- Rear end block of a drill's feed: holds two guide rods and the feed screw's bearing, and stops the carriage.
- Datum: the screw's axis at the face toward the carriage.
- Rods: 10 mm, 19 mm to each side, ends tapped M5, reaching 5 mm past the datum face.
- Bearing: 5 x 16 x 5 mm, flush with that face. Thrust 150 N, 300 N at peak, pushing rearward.
- Above: a base plate 17 mm over the axis, with 3.4 mm holes 21 mm to each side and 7 mm behind the face.
- Below: a moving plate passes 15 mm under the axis.
- Behind: a 14 mm coupling starts at 15 mm. Motor spacers stand on the rods' axes.
- A proximity sensor, barrel M5 x 0.5, looks forward 14 mm to the side and 11 mm up.
- Masonry dust. 10 a year.

Rods and screw bind if their axes disagree, so I mill the block from 6061-T6 bar and bore all three seats from the same face.

It is 58 x 31 x 14 mm. The underside lies 14 mm below the axis, which clears the moving plate by 1 mm. The rear face clears the coupling by 1 mm.

The bearing sits in a 16 mm pocket, 5 mm deep. A 12 mm hole behind frees the inner ring and leaves a shoulder for the outer one: 300 N on 88 mm² is 3.4 MPa. The rods sit 5 mm deep, and M5 screws pass through from behind into their ends, so the same screws can hold the motor's spacers.

Two M3 threads, 7 mm deep, take the block up to its base. If the rods gave no help, the thrust would pull each screw with 300 x 17 / 7 / 2 = 364 N. The sensor screws into its own fine thread.

The model, in CadQuery:

```python
"""Motor block. z runs outward from the face that stops the carriage; y is up from the feed's axis. The floor of its bearing's seat takes the screw's thrust."""

import cadquery as cq

CLEAR = {2: 2.4, 3: 3.4, 4: 4.5, 5: 5.5}
PROFILE = 20
SMALL_PAD_Z = (75, 313)
PAD_PLATE_SCREW = (33, 65)
CROSS_LEVELS = [z + s * PAD_PLATE_SCREW[1] for z in SMALL_PAD_Z for s in (-1, 1)]
SPINE_Z = CROSS_LEVELS[2]
BASE_T = 3
BASE_HALF = 29
FEED_Z = 218
ROD_X = 19
ROD_D = 10
BLOCK_T = 14
BLOCK_Z0 = 204
ROD_SEAT = 5
BLOCK_Z1 = SPINE_Z - PROFILE / 2 - BASE_T
BLOCK_SCREW_X = 21
LIMIT_AT = (14, 229)
LIMIT_D = 5
BEARING_D = 16
BEARING_W = 5
BEARING_RELIEF = 12
SIDES = (1, -1)

ROD_SPOTS = [(s * ROD_X, 0) for s in SIDES]
LIMIT_SPOT = (LIMIT_AT[0], LIMIT_AT[1] - FEED_Z)

end = (
    cq.Workplane("XY")
    .box(2 * BASE_HALF, BLOCK_Z1 - BLOCK_Z0, BLOCK_T, centered=(True, False, False))
    .translate((0, BLOCK_Z0 - FEED_Z, 0))
)
end = end.edges("|Z and <Y").fillet(6)
end = end.edges("|Z and >Y").fillet(2)

end = (
    end.pushPoints(ROD_SPOTS).circle((ROD_D + 0.02) / 2).cutBlind(ROD_SEAT)
    .pushPoints(ROD_SPOTS).circle(CLEAR[5] / 2).cutBlind(BLOCK_T)
    .pushPoints([LIMIT_SPOT]).circle(LIMIT_D / 2).cutBlind(BLOCK_T)
    .pushPoints([(0, 0)]).circle(BEARING_D / 2).cutBlind(BEARING_W)
    .pushPoints([(0, 0)]).circle(BEARING_RELIEF / 2).cutBlind(BLOCK_T)
)

screws = (
    cq.Workplane("XZ", origin=(0, BLOCK_Z1 - FEED_Z, 0))
    .pushPoints([(s * BLOCK_SCREW_X, BLOCK_T / 2) for s in SIDES])
    .circle(3 / 2)
    .extrude(7)
)

result = end.cut(screws)
```
